- Links a toy spider's leg to its body: it sweeps about an upright axis and carries the leg's lifting joint.
- Datum: that axis; x outward along the leg, z above the floor.
- Bearings: below, a 4.52 mm blind bore from z = 15.2 to 17.35; above, a 4.48 mm bore from z = 25.8 to 29.4.
- Lifting joint: 2.5 mm steel pin, level across the leg at x = 23, z = 19. The leg's cheeks straddle the arm, at least 6.0 mm apart.
- A drive lever runs lengthwise through the arm at z = 21.5. It is 2.6 high (3.4 from x = 20.6 outward) and up to 2.6 thick, with a 2.7 mm round pad at x = -1.5, and swings 3.3° up and down about the pin.
- Sweep 7.5° each way, through body windows 8.2, 8.6, 8.9 and 9.2 mm wide from the front leg to the rear, whose outer faces are about 7, 8, 9.5 and 10 mm from the axis.
- Stop the leg about 5.5° up and down.
- Load: 9 N at the claw, x = 119.
- 800,000 a year.

The arm must turn in two short bores, let a lever swing inside it and take the leg's leverage. Acetal slides well and is tough; 800,000 a year calls for injection moulding, with slides for the lengthwise tunnel and the pin's bore.

- From x = -3 to 13.4 it is a closed box, 5.9 mm wide, with walls of 1.15 to 1.7 mm above and below and about 1.4 at the sides. The tunnel is taller at the inner end, where the lever swings furthest.
- Further out it becomes two cheeks, open below, with a 2.6 mm bore for the pin.
- The journals are about 4.4 mm thick. The load gives 9 × 119/11.2 = 96 N on each, and 96 × 2/8.5 = 23 MPa at the upper root, against about 60 for acetal.
- A sloping stub on top stops the leg's rise. A toe at the outer end stops its fall and ties the cheeks together.

The model, in build123d:

```python
"""Hip arm."""

from math import cos, dist, radians, sin, tan
from build123d import *

DRAFT = 0.7  # ribs, posts and bores
SHUT_OFF = 3.5  # lean of a window's edge, where the mould's halves shut on each other
KNUCKLE = (23, 19)
KNUCKLE_PIN = 2.5
HIP_HALF, HIP_ROOM, HIP_FOOT, HIP_ROOF, HIP_WALL, HIP_TAIL, HIP_BOX = 2.95, 1.5, 17.4, 25.6, 1.15, -3, 13.4  # a closed box from its tail to HIP_BOX
HIP_PEG = 4.4
HIP_PEG_ENDS = (15.4, 29.4)
HIP_STUB = [(11.8, HIP_ROOF), (12.3, 30.4), (19, 26)]  # stops the leg 5.5 degrees up
HIP_TOE = [(26.3, 18.15), (29.4, 17.85), (29.4, 17.2), (27, 14.5)]  # stops it 5.5 degrees down
CRANK_Z = 21.5


def toward(centre, distance, angle):
    return centre[0] + distance * cos(radians(angle)), centre[1] + distance * sin(radians(angle))


def path(items, place):
    """A closed wire through points; a list among them is one smooth curve. place puts each point in space."""
    runs = [[Vector(place(p)) for p in (item if isinstance(item, list) else [item])] for item in items]
    edges = []
    for run, following in zip(runs, runs[1:] + runs[:1]):
        if len(run) > 1:
            edges.append(Edge.make_spline(run))
        if (run[-1] - following[0]).length > 1e-6:
            edges.append(Edge.make_line(run[-1], following[0]))
    return Wire(edges)


def faired(points):
    """Bezier poles, three to a span, of a smooth closed curve through the points."""
    points, poles = [Vector(p) for p in points], []
    ways = [((p - a).normalized() * (b - p).length + (b - p).normalized() * (p - a).length).normalized() for a, p, b in zip(points[-1:] + points[:-1], points, points[1:] + points[:1])]
    for a, u, b, v in zip(points, ways, points[1:] + points[:1], ways[1:] + ways[:1]):
        reach = (b - a).length / 3 * (1 + (1 - u.dot(v)) / 6)
        poles += [a, a + u * reach, b - v * reach]
    return [(p.X, p.Y) for p in poles]


def skin(rings):
    """A solid with flat ends whose side is a band of Bezier patches. rings: the poles of a closed curve and their height, for each row of the band."""
    spans = [[[(*poles[(k + i) % len(poles)], z) for i in range(4)] for poles, z in rings] for k in range(0, len(rings[0][0]), 3)]
    ends = [Face(Wire([Edge.make_bezier(*span[row]) for span in spans])) for row in (0, -1)]
    return Solid(Shell([Face.make_bezier_surface(span) for span in spans] + ends))


def inset(points, by):
    """The closed outline moved inward."""
    turn = 1 if sum(a[0] * b[1] - a[1] * b[0] for a, b in zip(points, points[1:] + points[:1])) > 0 else -1
    moved = []
    for a, p, b in zip(points[-1:] + points[:-1], points, points[1:] + points[:1]):
        u, v = (Vector(p) - Vector(a)).normalized(), (Vector(b) - Vector(p)).normalized()
        way = (u + v) * (turn * by / (1 + u.dot(v)))
        moved.append((p[0] - way.Y, p[1] + way.X))
    return moved


def hull(low, high):
    """The solid with flat faces between two like polygons."""
    sides = [[low[k - 1], low[k], high[k], high[k - 1]] for k in range(len(low))]
    return Solid(Shell([Face(Wire.make_polygon(corners)) for corners in (low, high, *sides)]))


def drafted(points, z0, z1, angle=DRAFT, smooth=False):
    """A prism that has the outline at z0 and narrows toward z1."""
    ends = (points, z0), (inset(points, abs(z1 - z0) * tan(radians(angle))), z1)
    if smooth:
        return skin([(faired(p), z) for p, z in ends])
    return hull(*([Vector(*q, z) for q in p] for p, z in ends))


def slab(x0, x1, y0, y1, z0, z1, angle=DRAFT):
    return drafted([(x0, y0), (x1, y0), (x1, y1), (x0, y1)], z0, z1, angle)


def rod(a, b, d, end_d=None):
    a, b = Vector(a), Vector(b)
    plane, length = Plane(a, z_dir=b - a), (b - a).length
    return Solid.make_cylinder(d / 2, length, plane) if end_d in (None, d) else Solid.make_cone(d / 2, end_d / 2, length, plane)


def post(x, y, tip, root, d, angle=DRAFT):
    """An upright boss or core pin, d across at its tip and thicker toward its root."""
    return rod((x, y, tip), (x, y, root), d, d + 2 * abs(root - tip) * tan(radians(angle)))


def across(outline, y0, y1):
    """An (x, z) outline drawn from y0 to y1."""
    return Solid.extrude(Face(path(outline, lambda p: (p[0], y0, p[1]))), (0, y1 - y0, 0))


def blade(outline, x, half, slope, lean=0):
    """An (x, z) outline between two flat flanks that lie at y = +-half at x and open by slope along x; with lean, they close upward from z = 20."""
    xs = [p[0] for item in outline for p in (item if isinstance(item, list) else [item])]
    corners = ((min(xs) - 3, -1), (max(xs) + 3, -1), (max(xs) + 3, 1), (min(xs) - 3, 1))
    low, high = ([Vector(end, s * (half + slope * (end - x) - lean * (z - 20)), z) for end, s in corners] for z in (-5, 70))
    return (across(outline, -20, 20) & hull(low, high)).solid()


def ridge(outline, z, half, slope):
    """An (x, z) outline between two flat flanks that lie at y = +-half at z and close by slope upward."""
    front = [(s * (half - slope * (end - z)), end) for end, s in ((5, -1), (5, 1), (70, 1), (70, -1))]
    return (across(outline, -20, 20) & Solid.extrude(Face(path(front, lambda p: (-50, *p))), (200, 0, 0))).solid()


def rounded(solid, radius, back):
    """The solid with its flanks rounded along the run of points named back."""
    def along(edge):
        return all(any(dist((v.X, v.Z), p) < 0.01 for p in back) for v in edge.vertices()) and edge.start_point().Y * edge.end_point().Y > 0
    return solid.fillet(radius, [edge for edge in solid.edges() if along(edge)])


def knuckle_bore(d, reach=6):
    return rod((KNUCKLE[0], -reach, KNUCKLE[1]), (KNUCKLE[0], reach, KNUCKLE[1]), d)


def hip_room(out=0):
    """The channel under the stub and between the cheeks, open below."""
    roof, bridge = HIP_ROOF - HIP_WALL + out, HIP_TOE[0][0] - 1.2
    end = [(bridge, 10), (bridge, HIP_TOE[0][1]), (bridge - (roof - 0.6 - HIP_TOE[0][1]) * tan(radians(SHUT_OFF)), roof - 0.6)]
    return ridge([(HIP_BOX - 0.3, 10), *end, (18.4, roof - 0.6), (HIP_BOX + 0.3, 27.4 + out), (HIP_BOX, roof)], HIP_FOOT, HIP_ROOM + 0.05 + out, 0.01)


def hip_tunnel(start):
    """The drive lever swings up and down in here; the tunnel narrows outward."""
    half = lambda x: (HIP_ROOF - HIP_FOOT) / 2 - HIP_WALL - 0.035 * (x - HIP_TAIL)
    outline = [(x, CRANK_Z + way * half(x)) for x, way in ((start, -1), (HIP_BOX + 0.1, -1), (HIP_BOX + 0.1, 1), (start, 1))]
    return blade(outline, HIP_BOX, HIP_ROOM - 0.08, -0.009)


bridge = HIP_TOE[0][0] - 1.2
with BuildPart() as arm:
    lower = [toward(KNUCKLE, 4.6, angle) for angle in (-90, -125, -158)]
    outline = [(HIP_TAIL, HIP_FOOT), (HIP_TAIL + 0.15, HIP_ROOF), *HIP_STUB, (19.3, 23.4), (25.5, 23.2), *HIP_TOE, lower, (lower[-1][0] - 0.6, HIP_FOOT)]
    add(rounded(ridge(outline, HIP_FOOT, HIP_HALF, 0.01), 0.6, HIP_STUB[1:]))
    add([hip_room(), hip_tunnel(HIP_TAIL - 1)], mode=Mode.SUBTRACT)
    add(slab(bridge - 0.5, HIP_TOE[0][0] + 0.01, -HIP_ROOM - 0.02, HIP_ROOM + 0.02, HIP_TOE[0][1], 25, -0.6), mode=Mode.SUBTRACT)  # over the toe, which ties the cheeks together
    for end, root, face in zip(HIP_PEG_ENDS, (HIP_FOOT, HIP_ROOF), (0, -1)):  # journals
        journal = post(0, 0, end, root, HIP_PEG - 0.04, 0.5)
        add(journal.chamfer(0.35, None, [journal.edges().sort_by(Axis.Z)[face]]))
    add(post(0, 0, HIP_ROOF + 0.6, HIP_PEG_ENDS[1], 1.4), mode=Mode.SUBTRACT)
    add(knuckle_bore(KNUCKLE_PIN + 0.1), mode=Mode.SUBTRACT)

result = arm.part
```
